- Marks the front of a laboratory pump head and closes two screw wells there, so that drips don't collect in them.
- It lies on a flat anodised aluminium face. Measured from the rotor's axis, the free field runs from 30 mm left to 49 mm right, and from 18 mm below to 19 mm above.
- The wells are 8 mm across, with centres 26.5 and 35.5 mm right of the axis and 3 mm below it. The screw heads end 0.5 mm below the face.
- The front is wiped with 70% ethanol; 10 to 40 °C.
- 1,000 a year.

Ethanol and wiping call for a film that neither swells nor lifts at its edges. PET stands up to ethanol, and a flat label is simply die-cut from sheet. The film alone neither sticks nor marks, so the sheet is clear PET with the marking and a white ground printed on its back, where the cloth doesn't rub them. Ethanol still reaches the print at the cut edge, and the adhesive holds the film through it, so the ink too is of a grade that withstands 70% ethanol. Behind the print lies 0.05 mm of acrylic adhesive, of a grade rated for wiping with 70% ethanol. The metal is degreased before the label goes on.

At 51 x 30 mm, centred 18.5 mm right of the rotor's axis, it covers both wells with at least 4.5 mm of film beyond them to hold on to the metal. It stays 3 mm inside the face's lower edge and 4 mm inside the upper one, so a cloth doesn't catch it at those edges.

The label is 0.3 mm thick with its adhesive; the other 0.25 mm is the printed film, which spans the 8 mm wells without support. Its corners have a 4 mm radius, since square ones are the first to peel.

The part in FreeCAD (millimetres):

```python
"""Label.

The origin is the middle of its back, 18.5 mm right of the rotor's axis
and level with it; x points right, y up and z out of the pump's face.
"""

import FreeCAD as App
import Part
from FreeCAD import Vector

FILM = 0.3  # 0.25 of PET, printed on its back, and 0.05 of adhesive

label = Part.makeBox(51, 30, FILM, Vector(-25.5, -15, 0))
corners = [e for e in label.Edges
           if abs(e.BoundBox.ZLength - FILM) < 0.01]
label = label.makeFillet(4, corners)

result = label
Part.show(result)
```
